- Driven half of a light robot's upper arm: a servo turns one end, and the elbow hangs on the other.
- Datum: servo axis, distances along the beam.
- Horn: 6.9 mm hub passes through; a 2 mm screw at 11.5 mm ties its arm, which reaches 16 mm.
- Space between servo case and horn arm: 3.8 mm.
- Elbow: M3 bolt at 81 mm. Links turn on it 0.2 mm from either face.
- A 3 mm cross web joins this beam to its partner: tabs at 26 mm (8 long) and 57 mm (6 long), and a captive M3 nut at 40 mm.
- Torque: 0.077 N m in work, 0.18 N m at stall.
- Moving mass should be low. Indoors, dry.
- Quantity: 1,000 a year.

A stalled servo sets the strength, and the servo's own torque sets the limit on weight. Plywood of 3 mm suits both and fits between case and horn. It is laser-cut.

The beam is a plain bar 12 mm wide with round ends. Bending is greatest at the horn's screw: 180 N mm × 69.5 / 81 = 154 N mm, which gives about 2.2 MPa. At the web's slots, 4.45 mm of wood remains on each side, and the stress is lower.

The width is really set by the hub: its 7.1 mm hole leaves 2.45 mm each side, so no separate boss is needed. The slots lie on the centre line, where bending stress is least, and begin 5.9 mm beyond the tip of the horn's arm. Elbow and web screws pass through 3.2 mm holes.

The part in build123d (millimetres):

```python
"""Right beam."""

from build123d import *

T = 3  # sanded laser plywood, bought to 2.85-3.05
CLEAR = 3.2
SMALL_CLEAR = 2.2  # for a 2 mm screw
SLOT_W = T + 0.1
TAB_PLAY = 0.2
HORN_HUB = 6.9
HORN_SCREW_R = 11.5
HUB_HOLE = HORN_HUB + 0.2
LINK = 81
BEAM_W = 12
RIGHT_TABS, RIGHT_SCREW_AT = [(26, 8), (57, 6)], 40


def bar(start, end, width):
    return Pos((start + end) / 2, 0) * SlotCenterToCenter(end - start, width, mode=Mode.PRIVATE)


def holes(points, d):
    with BuildSketch() as sketch:
        with Locations(*points):
            Circle(d / 2)
    return sketch.sketch


def row(tabs, at, along, width, play):
    """Rectangles, given as (place, length), on the line y = at (along "x") or x = at (along "y")."""
    with BuildSketch() as sketch:
        for place, length in tabs:
            with Locations((place, at) if along == "x" else (at, place)):
                Rectangle(length + play, width, rotation=0 if along == "x" else 90)
    return sketch.sketch


def slot_row(tabs, at, along):
    return row(tabs, at, along, SLOT_W, TAB_PLAY)


def horn_holes():
    with BuildSketch() as sketch:
        Circle(HUB_HOLE / 2)
        with Locations((HORN_SCREW_R, 0)):
            Circle(SMALL_CLEAR / 2)
    return sketch.sketch


with BuildPart() as beam:
    with BuildSketch():
        add(bar(0, LINK, BEAM_W))
        add(slot_row(RIGHT_TABS, 0, "x"), mode=Mode.SUBTRACT)
        add(horn_holes(), mode=Mode.SUBTRACT)
        add(holes([(RIGHT_SCREW_AT, 0), (LINK, 0)], CLEAR), mode=Mode.SUBTRACT)
    extrude(amount=T)

result = beam.part
```
